We need a screen against radio interference over the fast circuits of a monitor's main board. They radiate up to about 6 GHz and also give off heat, which must escape through the screen to the vents behind it.

Origin at the middle of the area to be covered, 160 wide and 60 high, on the board's face; mm. Grounded M3 threads lie under the board at (±91, ±24), with clear copper round them out to the board's side edges at x ±98. The tallest part, a heat sink, reaches 9.1. The monitor's cover comes down to 10.8 at the nearest corner. Sockets begin at y -41, and the board ends at y 33. Two cables plug in at x -66 and x 68, both at y 26, and leave upward.

It must come off for repair. Volume: 40,000 a year.

There is 1.7 between the heat sink and the cover, so the screen has to be thin and flat. I bend it from 0.5 galvanised steel, which conducts, takes screws directly and needs no later coating. Its top is 10.3 above the board: 0.7 over the sink, 0.5 under the cover.

The section is a hat: a roof 168 wide, two side walls, and feet out to x ±97 that lie on the copper. Four 3.6 holes take the screws, about 4 from the bends so that they stay round. It is 62 long and clears the sockets by 10.

Heat leaves through 175 holes of 4 in the roof. The wavelength at 6 GHz is 50, so such holes let little through.

Left open, each long side would be a gap about 167 long, half a wavelength at 0.9 GHz, and from there up to 6 GHz the shield would leak freely. So each has a wall bent down from the roof to 1 above the board, with a row of 19 holes of 4 for air. Its edge presses into soft conductive foam, 3 wide and 1.5 thick, that is stuck to grounded copper on the board. The upper wall and its foam have a gap 8 wide and 7 high for each cable, open below so that the shield lifts off over the cables.

The walls add two bends to the progressive die, across the other four. A slit at each corner keeps the bends apart. With the open corner below, it is about 12 long, half a wavelength at 12.5 GHz. The cable gaps are the shield's weak spot, as the cables can carry interference out through them, so an interference test is still needed.

I ask two things of the main board's designer. One is a strip of clear, grounded copper under each foam, from 29 to 32.5 off the middle. The other is one more M3 thread under the board, with a screw, at (15, 24) beside the heat sink: the board spans 182 between the upper threads, and could bow away from the foam.

CAD program (CadQuery, mm):

```python
"""Shield."""

import cadquery as cq

SHIELD_SCREWS = [(x, y) for x in (-91, 91) for y in (-110, -62)]
SHIELD_HALF, SHIELD_FOOT, SHIELD_L, SHIELD_Y, SHIELD_H, SHIELD_T, SHIELD_R = 84, 97, 62, -86, 10.3, 0.5, 1
SHIELD_VENT_D, SHIELD_VENTS = 4, (6, 7, 25, 7)
WALL_HALF, WALL_Z = 81.5, 1  # the long sides' walls squeeze 1.5 thick conductive foam to 1
WALL_VENT_Z, WALL_VENTS = 4.8, (6, 1, 19, 1)
SLIT_W, SLIT_L = 1, 2  # at the corners, between the bends
CABLE_XS, CABLE_GAP_W, CABLE_GAP_H = (-66, 68), 8, 7


def is_bend(edge):
    """An edge at a bend, not at the end of a foot."""
    return abs(edge.Center().x) < SHIELD_FOOT - SHIELD_T


def is_inside(edge):
    """An edge on the inner side of a bend."""
    return SHIELD_T / 2 < edge.Center().z < SHIELD_H - SHIELD_T / 2


def hood(inset):
    """A block under the roof and between the long sides' walls, rounded at their bends."""
    block = cq.Workplane("XY", origin=(0, 0, WALL_Z)).box(
        2 * WALL_HALF, SHIELD_L - 2 * inset, SHIELD_H - WALL_Z - inset, centered=(True, True, False)
    )
    return block.faces(">Z").edges("|X").fillet(SHIELD_R + SHIELD_T - inset)


inner, outer = SHIELD_HALF - SHIELD_T / 2, SHIELD_HALF + SHIELD_T / 2
section = [
    (-SHIELD_FOOT, 0),
    (-inner, 0),
    (-inner, SHIELD_H - SHIELD_T),
    (inner, SHIELD_H - SHIELD_T),
    (inner, 0),
    (SHIELD_FOOT, 0),
    (SHIELD_FOOT, SHIELD_T),
    (outer, SHIELD_T),
    (outer, SHIELD_H),
    (-outer, SHIELD_H),
    (-outer, SHIELD_T),
    (-SHIELD_FOOT, SHIELD_T),
]

shield = cq.Workplane("XZ").polyline(section).close().extrude(SHIELD_L / 2, both=True)
shield = shield.edges("|Y").filter(lambda e: is_bend(e) and is_inside(e)).fillet(SHIELD_R)
shield = shield.edges("|Y").filter(lambda e: is_bend(e) and not is_inside(e)).fillet(SHIELD_R + SHIELD_T)

# Walls along the long sides, the upper one with gaps for the cables
ends = cq.Workplane("XY").pushPoints([(0, -SHIELD_L / 2), (0, SHIELD_L / 2)]).box(2 * (WALL_HALF + SLIT_W), 2 * SLIT_L, 3 * SHIELD_H)
gaps = cq.Workplane("XY").pushPoints([(x, SHIELD_L / 2) for x in CABLE_XS]).box(CABLE_GAP_W, 2 * SLIT_L, 2 * CABLE_GAP_H)
walls = hood(0).cut(hood(SHIELD_T)).cut(gaps)
shield = shield.cut(ends).union(walls)

result = (
    shield.copyWorkplane(cq.Workplane("XY", origin=(0, 0, SHIELD_H)))
    .rarray(*SHIELD_VENTS)
    .hole(SHIELD_VENT_D)
    .pushPoints([(x, y - SHIELD_Y) for x, y in SHIELD_SCREWS])
    .hole(2 * 1.8)
    .copyWorkplane(cq.Workplane("XZ", origin=(0, -SHIELD_L / 2, WALL_VENT_Z)))  # through both walls
    .rarray(*WALL_VENTS)
    .hole(SHIELD_VENT_D)
)
```
